The last gear of a cat ball's drive turns the shell and also serves as the core's rear axle. Taking its front face as z = 0 and backwards as minus, a 12-tooth pinion of module 0.3, shifted +0.3, drives it at 7.2 mm centres over z 0.5 to -2.5. Another wheel passes 0.5 mm in front of that face. A 1 mm pin enters from the front and ends at z = -4.3; it doesn't turn, and is a push fit in its seat, with 0.3 mm of room in front of it. The core floats 0.2 mm each way in the shell, and the gear can shift as far. The core's 5.5 mm bearing bore runs from z = -2.7 to -4.9, and the shell's hexagon socket, 4.1 mm across flats and 3.3 deep, opens at z = -5.1. It turns at 480 rpm, sees 8.5 mN m if the drive jams, and takes a jolt at every fall; 300,000 a year are needed.

Three jobs on one axis are best done in one piece, so wheel, hub and hexagon are a single acetal moulding. Acetal slides well in a greased bore. Teeth, hub and hexagon lie in the same mould half and so run true to each other.

The wheel has 36 teeth, shifted -0.3 to suit the pinion, and is 2.5 mm wide for the jolts. A jammed drive puts 8.5 / 5.4 = 1.6 N on a tooth, roughly 8 MPa at the root.

The hub is 5.4 mm across, for 0.1 mm of play in its bearing. The hexagon is 4 mm across flats and 3 long, an easy slip into its socket. It is cored out to leave about 1 mm of wall, and a 1 mm web closes the pin's bore. That bore ends 0.1 mm behind the pin, so when the gear shifts its full 0.2 mm forward it pushes the pin 0.1 mm further into its seat, which has room for 0.3. The gate sits in a well 0.5 mm deep in the front face, so its stub can't touch the wheel passing there.

The part in FreeCAD (millimetres):

```python
"""Output gear. Wheel, hub journal and drive hexagon in one; the wheel's front face is z = 0.

LEVEL_Z, PINS_Z and BEARING_Z are measured from the ball's centre, 11 mm in front of that face.
"""

import math
import FreeCAD as App
import Part
from FreeCAD import Vector

DRAFT = 0.6  # degrees, on the hexagon
FIT = 0.1  # gap between the pin's end and the end of its bore
END_FLOAT = 0.2  # of the core in the shell, each way
WALL = 1.0  # the web behind the pin
HEX_AF, HEX_DEPTH = 4, 3  # a slip fit that keys the output gear to the shell
MODULE = 0.3
WHEEL_TEETH = 36
SHIFT, BACKLASH, PRESSURE_ANGLE = 0.3, 0.06, 20
OUTPUT_FACE = 2.5
LEVEL_Z, LEVEL_STEP = -7.6, 1.7  # front face of the first wheel, and from each wheel to the next
PIN_D = 1
PINS_Z = (-14.7, -15.5, -15.3)  # their rear ends: first idler, second idler, output
GEAR_PLAY = 0.05
HUB_R, HUB_CORE_D = 2.7, 2  # output gear
GATE_R, GATE_WELL_D = 2.5, 2.4  # each wheel's gate lies in a well outside the thrust face, so that its vestige passes under the next wheel's teeth
OUTPUT_WELL_DEPTH = 0.5
BEARING_Z = -15.9


def polar(r, angle, z=0):
    return Vector(r * math.cos(math.radians(angle)), r * math.sin(math.radians(angle)), z)


OUTPUT_Z = LEVEL_Z - 2 * LEVEL_STEP
SOCKET_Z = BEARING_Z - END_FLOAT


def gear_outline(teeth, shift, turn=0):
    """Involute spur teeth with full-round roots; the first tooth points `turn` degrees from +X."""
    alpha = math.radians(PRESSURE_ANGLE)
    pitch_r = MODULE * teeth / 2
    base_r, tip_r, root_r = pitch_r * math.cos(alpha), pitch_r + MODULE * (1 + shift), pitch_r - MODULE * (1.25 - shift)
    thickness = MODULE * (math.pi / 2 + 2 * shift * math.tan(alpha)) - BACKLASH / 2
    involute = lambda angle: math.tan(angle) - angle
    half = lambda r: math.degrees(thickness / (2 * pitch_r) + involute(alpha) - involute(math.acos(base_r / r)))
    radii = [base_r + (tip_r - base_r) * step for step in (0, 0.4, 1)]
    pitch = 360 / teeth
    edges = []
    for tooth in range(teeth):
        at = turn + tooth * pitch
        rising, falling = ([polar(r, at + side * half(r)) for r in radii] for side in (-1, 1))
        edges += [
            Part.Arc(*rising).toShape(),
            Part.Arc(rising[-1], polar(tip_r, at), falling[-1]).toShape(),
            Part.Arc(*falling[::-1]).toShape(),
            Part.Arc(falling[0], polar(root_r, at + pitch / 2), polar(base_r, at + pitch - half(base_r))).toShape(),
        ]
    return Part.Face(Part.Wire(edges))


def wheel_outline():
    return gear_outline(WHEEL_TEETH, -SHIFT, 180 / WHEEL_TEETH)


def hexagon(flat_r, z):
    corners = [polar(flat_r / math.cos(math.radians(30)), 60 * i, z) for i in range(6)]
    return Part.makePolygon(corners + corners[:1])


shoulder, bore_end = SOCKET_Z - OUTPUT_Z, PINS_Z[2] - OUTPUT_Z - FIT
hex_end = shoulder - HEX_DEPTH

wheel = wheel_outline().extrude(Vector(0, 0, -OUTPUT_FACE))

profile = [
    Vector(0, 0, shoulder),
    Vector(HUB_R - 0.2, 0, shoulder),
    Vector(HUB_R - 0.03, 0, shoulder + 0.2),
    Vector(HUB_R, 0, -OUTPUT_FACE),
    Vector(0, 0, -OUTPUT_FACE),
]
hub = Part.Face(Part.makePolygon(profile + profile[:1])).revolve(Vector(0, 0, 0), Vector(0, 0, 1), 360)

hex_end_r = HEX_AF / 2 - HEX_DEPTH * math.tan(math.radians(DRAFT))
drive = Part.makeLoft([hexagon(HEX_AF / 2, shoulder), hexagon(hex_end_r, hex_end)], True, True)
drive = drive.makeChamfer(0.3, [e for e in drive.Edges if abs(e.CenterOfMass.z - hex_end) < 0.001])

gear = wheel.multiFuse([hub, drive]).removeSplitter()

sink_r = PIN_D / 2 + 0.3
bore = Part.makeCylinder((PIN_D + GEAR_PLAY) / 2, -bore_end, Vector(0, 0, bore_end))
countersink = Part.makeCone(0, sink_r, sink_r, Vector(0, 0, -sink_r))
gear = gear.cut(bore.fuse(countersink))

# cored out, up to the web that shuts the pin in
core = Part.makeCone(HUB_CORE_D / 2, HUB_CORE_D / 2 - 0.1, bore_end - hex_end - WALL, Vector(0, 0, hex_end))
gear = gear.cut(core)

well = Part.makeCone(
    GATE_WELL_D / 2 - OUTPUT_WELL_DEPTH / 2, GATE_WELL_D / 2, OUTPUT_WELL_DEPTH, Vector(GATE_R, 0, -OUTPUT_WELL_DEPTH)
)
gear = gear.cut(well).removeSplitter()

result = gear
Part.show(result)
```
